Housing for the first joint of a drone's arm. Heights are from the output face.

- Output bearing 50 x 66 x 8, its inboard face at 13. A retainer with twelve M3 holes on a 73 mm circle clamps it from the front.
- Encoder ring, 59 mm across, at 14 to 20. Its read head is 6.4 mm wide and lies against a 69 mm diameter, centred at 17.5 and 300 degrees, with a 5.4 mm nose and M2.5 screws 14 degrees either side.
- Gear cup, 50.4 mm across.
- Fixed gear ring, 69.98 mm, from 38.3 to 45.8, with twelve M3 screws on 62 mm, first at 15 degrees. The motor's 69.96 mm pilot follows it.
- Mounting plate at 48, with six M4 screws on 78 mm, first at 30 degrees.

Load: 110 N m tilting, from the second joint's peak, and 92 N m torque. Five a year.

Bearing and gear ring must share one axis, so this is a lathe part: 6061-T6, turned in two chuckings, then drilled in a jig. Their seats open to opposite ends, so the 55 mm bore between them is turned in one chucking with the bearing's seat, and the second chucking is set true to that bore with a dial gauge, within 0.02 mm.

The bearing's seat is 66 mm and only 7.9 mm deep. The 8 mm ring stands 0.1 mm proud, and the retainer pinches it firmly. Behind it the bore steps to 61.5, which backs the ring and clears the encoder ring by 1.25 mm, then to 55 round the gear cup. A 70 mm counterbore from the other end takes the gear ring and the motor's pilot.

Outside, the body is 80 mm at the bearing and 86 at the mounting end. Between them is a 7 mm wide waist of 69 mm, where the read head lies shielded by both flanges. A 5.5 mm window lets its nose through to the ring. The waist's wall is 3.75 mm: 110 N m over 11,900 mm³ is 9.2 MPa, about 28 at the window's edge, and the M2.5 threads go right through it. The thinnest place is a neck of 1.8 mm between the corner of the bearing's seat and that of the waist. There 110 N m pulls with up to 31 N per mm of circumference: 17 MPa, and some 156 more in bending if the flange lent no stiffness. 6061-T6 yields at 240 MPa, so the neck holds.

The model, in build123d:

```python
"""Base gear housing, with a window for the output encoder's read head. The output face is z = 0."""

import math
from build123d import *

PITCH = {2.5: 0.45, 3: 0.5, 4: 0.7, 5: 0.8, 6: 1.0, 8: 1.25}
CORE = {2.5: 2.05, 3: 2.5, 4: 3.3, 5: 4.2, 6: 5.0}
LEAD_IN = 0.3
RETAINER_PCD = 73
MOUNT_PCD = 78
SPLINE_PCD = 62
RETAINER_D = 80
OUTPUT_BEARING_Z = 5
SPLINE_Z = 38.3
MOUNT_Z = 48
OUTER_PINCH = 0.1
READ_HEAD_Z = 17.5
READ_HEAD_ANGLE = 300
READ_HEAD_NOSE = 5.5
READ_HEAD_SCREW = 14
HOUSING_FACE, WAIST_D = OUTPUT_BEARING_Z + OUTER_PINCH, 69
GEAR_HOUSING = [(RETAINER_D, HOUSING_FACE, 14), (WAIST_D, 14, 21), (86, 21, MOUNT_Z)], [(66, HOUSING_FACE, 13), (61.5, 13, 26), (55, 26, SPLINE_Z), (70, SPLINE_Z, MOUNT_Z)]
DOWN = (Align.CENTER, Align.CENTER, Align.MAX)
X = Vector(1, 0, 0)
FLIP = Rot(180, 0, 0)


def turned_by(point, angle):
    c, s = math.cos(math.radians(angle)), math.sin(math.radians(angle))
    return (point[0] * c - point[1] * s, point[0] * s + point[1] * c)


def bolt_circle(pcd, count, start=0):
    return [turned_by((pcd / 2, 0), start + 360 * k / count) for k in range(count)]


def facing(origin, normal, x=None):
    return Location(Plane(origin, x_dir=x, z_dir=normal))


def outline(points, radius):
    """A polygon with rounded corners."""
    area = sum(a[0] * b[1] - b[0] * a[1] for a, b in zip(points, [*points[1:], points[0]]))
    with BuildSketch() as sketch:
        Polygon(*(points if area > 0 else points[::-1]), align=None)
        if radius:
            fillet(sketch.vertices(), radius)
    return sketch.sketch


def step_line(rows, sense):
    """(radius, z) along a stepped shaft (sense 1) or bore (-1), with a lead-in on each edge that an end of the piece looks onto."""
    points, sizes = [], [sense * row[0] for row in rows]
    for k, (d, low, high) in enumerate(rows):
        r = d / 2
        points += [(r - sense * LEAD_IN, low), (r, low + LEAD_IN)] if all(s < sizes[k] for s in sizes[:k]) else [(r, low)]
        points += [(r, high - LEAD_IN), (r - sense * LEAD_IN, high)] if all(s < sizes[k] for s in sizes[k + 1:]) else [(r, high)]
    return points


def turned_lines(outside, inside):
    """The outer and the inner line of a turned piece, both with z rising."""
    low, high = outside[0][1], outside[-1][2]
    if not inside:
        return step_line(outside, 1), [(0, low), (0, high)]
    bore = step_line(inside, -1)
    if inside[0][1] > low:
        bore = [(0, low), (0, inside[0][1]), (inside[0][0] / 2, inside[0][1]), *bore[2:]]
    if inside[-1][2] < high:
        bore = [*bore[:-2], (inside[-1][0] / 2, inside[-1][2]), (0, inside[-1][2]), (0, high)]
    return step_line(outside, 1), bore


def half_section(outside, inside=()):
    outer, inner = turned_lines(outside, inside)
    return Plane.XZ * outline([*outer, *inner[::-1]], 0)


def holes(points, d, depth=None, face=Location()):
    """Holes into a face; without a depth they go right through."""
    with Locations(*[face * Pos(*point) for point in points]):
        Cylinder(d / 2, depth or 400, align=DOWN if depth else Align.CENTER, mode=Mode.SUBTRACT)


def tapped(points, size, depth, face):
    """Blind tapped holes; the core hole runs two pitches deeper."""
    holes(points, size, depth, face)
    holes(points, CORE[size], depth + 2 * PITCH[size], face)


MOUNT_HOLES = bolt_circle(MOUNT_PCD, 6, 30)


def make_gear_housing():
    with BuildPart() as housing:
        revolve(half_section(*GEAR_HOUSING), Axis.Z)
        holes(bolt_circle(RETAINER_PCD, 12), 3, 10, Pos(0, 0, HOUSING_FACE) * FLIP)
        tapped(bolt_circle(SPLINE_PCD, 12, 15), 3, 7, Pos(0, 0, SPLINE_Z))
        tapped(MOUNT_HOLES, 4, 10, Pos(0, 0, MOUNT_Z))
    return housing.part


def on_the_waist(r, angle=0):
    return Rot(0, 0, READ_HEAD_ANGLE + angle) * facing((r, 0, READ_HEAD_Z), X)


with BuildPart() as housing:
    add(make_gear_housing())
    holes([(0, 0)], READ_HEAD_NOSE, 5, on_the_waist(WAIST_D / 2))
    for side in (-1, 1):
        holes([(0, 0)], 2.5, 5, on_the_waist(WAIST_D / 2, side * READ_HEAD_SCREW))

result = housing.part
```
